- Purpose: the soft outer layer of a pliers handle, for a hand 100 mm broad in an oily glove.
- Axes: mouth at the origin, handle along +X, palm side +Y, thickness along Z.
- It covers a hard plastic core from x = 0.5 to 132, 13 mm thick at the mouth and 11 mm at the tail. The core's palm side lies near y = 8 up to x = 80, then falls to −0.5 at its end.
- A rib on each flat side of the core, up to 15.4 mm over both at the mouth and 13.9 mm at the tail, stays bare and turns over the palm side at both ends. A slot through the core's tail links belly and palm side.
- The tool's forged steel shank enters through the skin's mouth, 9 mm thick there and from y = −5 to 5.5, and runs on inside the core to x = 120. It is glued in, with 0.2 mm a side for the adhesive.
- The opposite handle mirrors this one, when shut, about a line through (0, −10.1) that falls 8° toward +X. The two must not touch.
- Squeeze: up to 500 N.
- Quantity: 100,000 a year, two per tool.

The hand needs a soft surface that stays put, so the skin is a thermoplastic elastomer moulded straight over the core. The core's ribs key it, and the tail slot carries the material through to the palm side.

It is 16 mm thick outside at the mouth and 14.5 mm at the tail: 1.5 to 1.75 mm of cover on the flats. Under the palm, near x = 78, the pad grows to almost 3 mm, because the squeeze lands there. The surface stands 0.3 mm above the bare ribs, so the hand meets the soft material first.

Fifteen slanted grooves, in five groups of three, give an oily glove some hold. They are 0.7 mm deep and run along Z, the way the mould opens, so they need no slides. The belly begins at y = −10, just short of the mirror line, which leaves a narrow gap to the other handle at the mouth and a wider one behind it. The mouth is slanted and rounded at R2, the tail at R3.

CAD program (FreeCAD, mm):

```python
"""Grip skin. The soft cushion, moulded over the core."""

import FreeCAD as App
import Part
from FreeCAD import Vector
from math import copysign, radians, sin, tan

HEAD_T = 11
DRAFT = 5
PARTING = 1.5
EDGE_R = 1
MOUTH_SLANT = 21
GRIP_BACK = [(-4.5, 11, 0), (17, 9.5, 200), (78, 12.5, 220), (140.5, 0.5, 0)]
GRIP_BELLY = [(3.5, -10, 0), (52, -7.5, 10), (58, -5, 12), (84, -6, 230), (130, -15, 0)]
GRIP_T = (16, 14.5)  # at mouth and tail
GRIP_SECTION = [(1, 0), (0.92, 0.5), (0.6, 0.92), (0, 1), (-0.6, 0.92), (-0.92, 0.5), (-1, 0)]  # parts of half width and thickness
MOUTH_R, TAIL_R, MOULD_DRAFT = 2, 3, 1
GROOVE_FROM, GROOVE_PITCH, GROOVES, GROUP_PITCH, GROUPS = 22, 4.5, 3, 23, 5
GROOVE = [(-3.5, 1, 0), (-0.5, -1, 2), (1, -3.5, 0.5), (3.5, -3.5, 0.5), (1.5, -0.5, 1), (2, 1, 0)]
GROOVE_DEPTH = 0.7
CORE_RIB = [(-0.5, 13.5, 0), (7.5, -4, 3), (48, -3.5, 3), (56, 2.5, 5), (88, 2.5, 230), (129, -6.5, 2.5),
            (137, 4, 0), (131.5, 5.5, 0), (125.5, -2.5, 1.5), (85, 6, 250), (7.5, 4, 2), (4.5, 13.5, 0)]
SHANK_L, SHANK_T, SHANK_TAPER = 120, 9, 1
SHANK = [(1, -5, 10), (55, -2.3, 100), (SHANK_L, -1.8, 1.5), (SHANK_L, 1.2, 1.5), (90, 4.3, 100), (-3.5, 5.5, 5)]
BOND_LINE = 0.2  # room a side for the adhesive, which takes up the forging's scatter
SPLINE_FROM, SPLINE_W, INTERFERENCE = 8, 1, 0.08  # four splines in the bore centre the shank and stop its end
CORE_BACK = [(-1, 8.5, 0), (15, 8, 100), (86, 8.5, 250), (122, 2.5, 30), (132.5, -0.5, 0)]
CORE_BELLY = [(5, -7.5, 0), (58, -4, 100), (114, -5, 20), (126, -11.5, 0)]
CORE_T, GATE_FLAT = (13, 11), 0.5
SLOT_AT, SLOT_TURN, SLOT_L, SLOT_T, SLOT_R = (SHANK_L + 2.5, 2.7), -14, 20, 3, 1


def line_through(corners, close=False):
    """Straights and tangent arcs through corners (x, y, radius)."""
    points = [Vector(x, y, 0) for x, y, _ in corners]
    edges, first, last = [], None, None
    for k, (corner, (_, _, radius)) in enumerate(zip(points, corners)):
        start = end = corner
        if radius:
            before = (points[k - 1] - corner).normalize()
            after = (points[(k + 1) % len(points)] - corner).normalize()
            half = before.getAngle(after) / 2
            start = corner + before * (radius / tan(half))
            middle = corner + (before + after).normalize() * (radius / sin(half) - radius)
            end = corner + after * (radius / tan(half))
        if k:
            edges.append(Part.LineSegment(last, start).toShape())
        else:
            first = start
        if radius:
            edges.append(Part.Arc(start, middle, end).toShape())
        last = end
    if close:
        edges.append(Part.LineSegment(last, first).toShape())
    return edges


def rounded(corners):
    return Part.Wire(line_through(corners, close=True))


def point_along(edges, distance):
    """The point at a distance along a line of edges."""
    for edge in edges:
        if distance <= edge.Length or edge is edges[-1]:
            break
        distance -= edge.Length
    return edge.valueAt(edge.getParameterByLength(min(distance, edge.Length)))


def inset_corners(corners, inset):
    """The corners of a counterclockwise outline, moved inwards."""
    points, moved = [Vector(x, y, 0) for x, y, _ in corners], []
    for k, (corner, (_, _, radius)) in enumerate(zip(points, corners)):
        before = (points[k - 1] - corner).normalize()
        after = (points[(k + 1) % len(points)] - corner).normalize()
        half = before.getAngle(after) / 2
        step = copysign(inset, after.cross(before).z)  # hollow corners move the other way
        point = corner + (before + after).normalize() * (step / sin(half))
        moved.append((point.x, point.y, radius - step if radius else 0))
    return moved


def drafted(corners, bottom, parting, top, draft):
    """A solid that narrows both ways from its parting."""
    sections = [
        rounded(inset_corners(corners, abs(z - parting) * tan(radians(draft)))).translated(Vector(0, 0, z))
        for z in (bottom, parting, top)
    ]
    return Part.makeLoft(sections, True, True)


def section_poles():
    """Poles of the smooth cubic through the grip's section, upright at both ends."""
    points = [Vector(a, h, 0) for a, h in GRIP_SECTION]
    inner = range(1, len(points) - 1)
    slopes = [Vector(0, 0.5, 0)] + [Vector(0, 0, 0) for _ in inner] + [Vector(0, -0.5, 0)]
    for _ in range(50):  # settles to an even curvature across the points
        for k in inner:
            slopes[k] = ((points[k + 1] - points[k - 1]) * 3 - slopes[k - 1] - slopes[k + 1]) * 0.25
    ahead = [p + s * (1 / 3) for p, s in zip(points, slopes)]
    behind = [p - s * (1 / 3) for p, s in zip(points, slopes)]
    return [points[0], ahead[0], *[ahead[k] * 2 - behind[k + 1] for k in inner], behind[-1], points[-1]]


def grip_loft(back_corners, belly_corners, thickness, inset=0, steps=36):
    """A smooth body of squarish oval section between two lines."""
    back, belly, sections = line_through(back_corners), line_through(belly_corners), []
    back_l, belly_l = sum(e.Length for e in back), sum(e.Length for e in belly)
    section = section_poles()
    knots = [float(k) for k in range(len(GRIP_SECTION))]
    mults = [4] + [1] * (len(knots) - 2) + [4]
    for t in (k / steps for k in range(steps + 1)):
        upper, lower = point_along(back, t * back_l), point_along(belly, t * belly_l)
        middle, half = (upper + lower) * 0.5, (upper - lower) * 0.5
        across = half * (1 - inset / half.Length)
        high = Vector(0, 0, (thickness[0] * (1 - t) + thickness[1] * t) / 2 - inset)
        poles = [middle + across * p.x + high * p.y for p in section]
        crown = Part.BSplineCurve()
        crown.buildFromPolesMultsKnots(poles, mults, knots, False, 3)
        sections.append(Part.Wire([
            crown.toShape(),
            Part.LineSegment(poles[-1], middle).toShape(),
            Part.LineSegment(middle, poles[0]).toShape(),
        ]))
    side = Part.makeLoft(sections, True, False, False, 8)
    return side.fuse(side.mirror(Vector(0, 0, 0), Vector(0, 0, 1))).removeSplitter()


def grip_outside():
    """The whole grip, solid: a loft with rounded ends, and slanted grooves round its back."""
    back = line_through(GRIP_BACK)
    along = [GROOVE_FROM + g * GROUP_PITCH + k * GROOVE_PITCH for g in range(GROUPS) for k in range(GROOVES)]
    groove = Part.Face(rounded(GROOVE)).extrude(Vector(0, 0, 2 * GRIP_T[0])).translated(Vector(0, 0, -GRIP_T[0]))
    grooves = [groove.translated(point_along(back, s)) for s in along]
    grooves = grooves[0].multiFuse(grooves[1:]).cut(grip_loft(GRIP_BACK, GRIP_BELLY, GRIP_T, GROOVE_DEPTH))
    grip = grip_loft(GRIP_BACK, GRIP_BELLY, GRIP_T)
    mouth = min(grip.Faces, key=lambda f: f.CenterOfMass.x)
    grip = grip.makeFillet(MOUTH_R, mouth.Edges)
    tail = max(grip.Faces, key=lambda f: f.CenterOfMass.x)
    grip = grip.makeFillet(TAIL_R, tail.Edges)
    return grip.cut(grooves)


def shank_room(gap):
    """The shank's shape with a gap all round, running on straight out of the mouth."""
    corners = [(x + gap * (x == SHANK_L), y + gap * copysign(1, y), r + gap) for x, y, r in SHANK]
    out = -SHANK_L / 3 - gap
    outline = [(out, -SHANK_T - gap, 2), *corners, (out, SHANK_T + gap, 2)]
    # drawn both ways from the die's parting
    room = drafted(outline, -HEAD_T / 2, PARTING, HEAD_T / 2, DRAFT)
    # a taper in thickness, square to the slanted mouth
    reach = SHANK_L + 10
    near, far = (SHANK_T / 2 + gap - x * tan(radians(SHANK_TAPER)) for x in (-reach, reach))
    profile = [(-reach, -near), (reach, -far), (reach, far), (-reach, near), (-reach, -near)]
    wedge = (
        Part.Face(Part.makePolygon([Vector(x, -reach, z) for x, z in profile]))
        .extrude(Vector(0, 2 * reach, 0))
        .rotated(Vector(0, 0, 0), Vector(0, 0, 1), MOUTH_SLANT)
    )
    room = room.common(wedge)
    top = max(room.Faces, key=lambda f: f.CenterOfMass.z)
    bottom = min(room.Faces, key=lambda f: f.CenterOfMass.z)
    return room.makeFillet(EDGE_R, top.Edges + bottom.Edges)


def grip_bore():
    """Room for the shank and its adhesive, less a spline along each wall."""
    splines = (
        Part.makeBox(SHANK_L, SPLINE_W, GRIP_T[0], Vector(SPLINE_FROM, -SPLINE_W / 2, -GRIP_T[0] / 2))
        .fuse(Part.makeBox(SHANK_L, GRIP_T[0], SPLINE_W, Vector(SPLINE_FROM, -GRIP_T[0] / 2, -SPLINE_W / 2)))
        .cut(shank_room(-INTERFERENCE / 2))
    )
    return shank_room(BOND_LINE).cut(splines)


def tail_slot():
    """Cores out the sleeve's tail from the belly; the skin flows through it, under the rib, into the grooved pad."""
    depth = 2 * SLOT_L
    flare = depth * tan(radians(MOULD_DRAFT))
    turn = App.Rotation(Vector(0, 0, 1), SLOT_TURN).multiply(App.Rotation(Vector(1, 0, 0), 90))
    sections = []
    for down, grow in ((0, 0), (depth, flare)):
        left, right, half, r = -grow, SLOT_L + grow, SLOT_T / 2 + grow, SLOT_R + grow
        section = rounded([(left, -half, r), (right, -half, r), (right, half, r), (left, half, r)])
        section.Placement = App.Placement(Vector(SLOT_AT[0], SLOT_AT[1] - down, 0), turn)
        sections.append(section)
    return Part.makeLoft(sections, True, True)


def core_room():
    """The sleeve and its rib, which runs out past the grip's surface."""
    gate = Part.makeBox(GRIP_T[0], 4 * GRIP_T[0], 4 * GRIP_T[0],
                        Vector(GATE_FLAT - GRIP_T[0], -2 * GRIP_T[0], -2 * GRIP_T[0]))
    rib_h = GRIP_T[0] / 2 + 1
    return (
        drafted(CORE_RIB, -rib_h, 0, rib_h, MOULD_DRAFT)
        .fuse(grip_loft(CORE_BACK, CORE_BELLY, CORE_T))
        .cut(tail_slot())
        .cut(gate)
    )


skin = grip_outside().cut(core_room()).cut(grip_bore())

result = skin
Part.show(result)
```
